Each of the sweeper's two headlamps needs a support behind the front panel, standing on the nose's steel floor.

Take the floor's top face as datum. The lamp's axis is level and 59 mm above it. The lamp has a flat back, 80 mm across, with an M20 × 1.5 stem 18 mm long in the middle. A thin hexagon nut, 26 across flats and 6 thick, clamps it from behind. The lamp has its own aiming screws, so the support need not adjust.

The lamp weighs 0.405 kg; allow 40 N in any direction for road shocks. The space is dry but sees condensation. The floor is 3 mm steel. We build 120 sweepers a year, so 240 of these.

Since the lamp aims itself, the bracket only has to hold a stem at one height. That makes it a flat upright lug, laser-cut from 4 mm S355 and welded along its foot to the floor, with no bend and no screws.

The hole is 20.5 mm for the M20 stem. The head around it has a 30 mm radius, which gives both the lamp's flat back and the 26 mm nut a broad seat. Plate and nut take 10 of the stem's 18 mm. The outline widens from the head to a 90 mm foot, for a long weld on thin floor plate.

A 40 N shock along the lamp's axis bends the foot by 40 × 59 = 2.4 N m. Over 90 × 4² / 6 = 240 mm³ that is 10 MPa.

The model, in CadQuery:

```python
"""Lamp bracket, drawn lying flat: y = 0 is the floor's top face, y is up, and z runs along the lamp's axis. SEAM, LAMP_Z, WAIST_TOP and FLOOR_TOP are heights above the road."""

import math
import cadquery as cq

SEAM = 684
STEM_HOLE = 20.5


def sin(degrees):
    return math.sin(math.radians(degrees))


def cos(degrees):
    return math.cos(math.radians(degrees))


LAMP_Z = 766
CAGE = (40, 40, 2)
WAIST_TOP = SEAM + CAGE[0] / 2
FLOOR_T = 3
FLOOR_TOP = WAIST_TOP + FLOOR_T
LAMP_BRACKET_T = 4


def make_lamp_bracket():
    return lug(90, LAMP_Z - FLOOR_TOP, 30, LAMP_BRACKET_T, STEM_HOLE)


def lug(foot, high, radius, thickness, hole):
    """A welded lug: it stands on its foot along x, with its hole this high."""
    corner = 1
    u = foot / 2 - corner
    rise = high - corner
    # direction square to the right flank, which touches the corner and the eye
    flank = math.degrees(math.atan2(rise, -u) - math.acos((corner - radius) / math.hypot(u, rise)))
    middle = (flank - 90) / 2
    corner_mid = (u + corner * cos(middle), corner + corner * sin(middle))
    corner_end = (u + corner * cos(flank), corner + corner * sin(flank))
    eye_start = (radius * cos(flank), high + radius * sin(flank))
    return (
        cq.Workplane("XY")
        .moveTo(-u, 0)
        .lineTo(u, 0)
        .threePointArc(corner_mid, corner_end)
        .lineTo(*eye_start)
        .threePointArc((0, high + radius), (-eye_start[0], eye_start[1]))
        .lineTo(-corner_end[0], corner_end[1])
        .threePointArc((-corner_mid[0], corner_mid[1]), (-u, 0))
        .close()
        .moveTo(0, high)
        .circle(hole / 2)
        .extrude(thickness / 2, both=True)
    )


result = make_lamp_bracket()
```
